At the nose of a self-driving pallet truck, a 250 g safety lidar has to hang head down and see 180° ahead; this part holds it to the chassis. Measured from the centre of the lidar's 60 × 60 mm mounting face, its four M5 threads lie on a 40 × 40 mm square, its dome reaches 82 mm down, and its plugs leave to one side. The chassis is a steel plate 88 mm below that face, running from 24 mm ahead of the centre to 81 mm behind it. The sheet skirt, 4 mm behind the centre, has an opening 64 mm wide, which widens to 104 mm from 2 mm below the face to its top, 8 mm above it. A boot may press on the front edge with 200 N. The truck works indoors, and 300 are needed a year.

The view ahead and the plugs at the side leave only the back free, so the part is an angle: a ledge over the lidar and one leg behind it, 6 mm clear of its body. Laser-cut S235 with a single bend does this without a tool, and welds straight to the chassis plate.

At 100 mm wide it passes the skirt's opening with 2 mm a side. The sheet is 4 mm thick. A 200 N push on the front edge acts 68 mm from the leg's middle, and 13,600 N mm / 267 mm³ gives 51 MPa, well inside S235.

The ledge ends flush with the lidar's front, so it shades no more than the body does. Its front corners are rounded to 12 mm because they stand proud of the skirt, where legs pass. Four 5.5 mm holes take the lidar's screws from above.

The model, in OpenSCAD:

```openscad
// Lidar bracket, drawn in its place on the truck: z = 0 is the floor, the nose points to -y, and the centre of the lidar's mounting face is at (0, -486, 156).

$fn = 96;
eps = 0.01;

SIDES = [-1, 1];

function four(w, h) = [for (a = SIDES, b = SIDES) [a * w / 2, b * h / 2]];

BASE_TOP = 68;
LIDAR_Y = -486;
LIDAR_TOP = 156;
LIDAR_W = 60;
LIDAR_HOLES = four(40, 40);
LEDGE_W = 100;
LEDGE_T = 4;
CORNER_R = 12;

front = LIDAR_Y - LIDAR_W / 2;
back = LIDAR_Y + LIDAR_W / 2 + 6;

// A quarter bend from the ledge (90 degrees) down to the back (0 degrees).
function bend(r) = [for (k = [0 : $fn / 4])
    let (a = 90 - 360 * k / $fn)
    [back - LEDGE_T + r * cos(a), LIDAR_TOP - LEDGE_T + r * sin(a)]];

function reversed(points) = [for (k = [len(points) - 1 : -1 : 0]) points[k]];

// The section of the bent sheet, as a side view (y, z).
module strip() {
    polygon(concat(
        [[front, LIDAR_TOP + LEDGE_T]],
        bend(2 * LEDGE_T),
        [[back + LEDGE_T, BASE_TOP], [back, BASE_TOP]],
        reversed(bend(LEDGE_T)),
        [[front, LIDAR_TOP]]
    ));
}

// The plan view, with the front corners of the ledge rounded.
module plan() {
    hull() {
        for (a = SIDES)
            translate([a * (LEDGE_W / 2 - CORNER_R), front + CORNER_R])
                circle(CORNER_R);
        translate([-LEDGE_W / 2, back])
            square([LEDGE_W, LEDGE_T + 1]);
    }
}

// Extrudes a side view (y, z) from x0 to x1.
module across(x0, x1) {
    translate([x0, 0, 0])
        rotate([90, 0, 90])
            linear_extrude(x1 - x0)
                children();
}

difference() {
    intersection() {
        across(-LEDGE_W / 2 - 1, LEDGE_W / 2 + 1)
            strip();
        translate([0, 0, BASE_TOP - 1])
            linear_extrude(LIDAR_TOP + LEDGE_T - BASE_TOP + 2)
                plan();
    }
    for (h = LIDAR_HOLES)
        translate([h[0], LIDAR_Y + h[1], LIDAR_TOP - eps])
            cylinder(d = 5.5, h = LEDGE_T + 2 * eps);
}
```
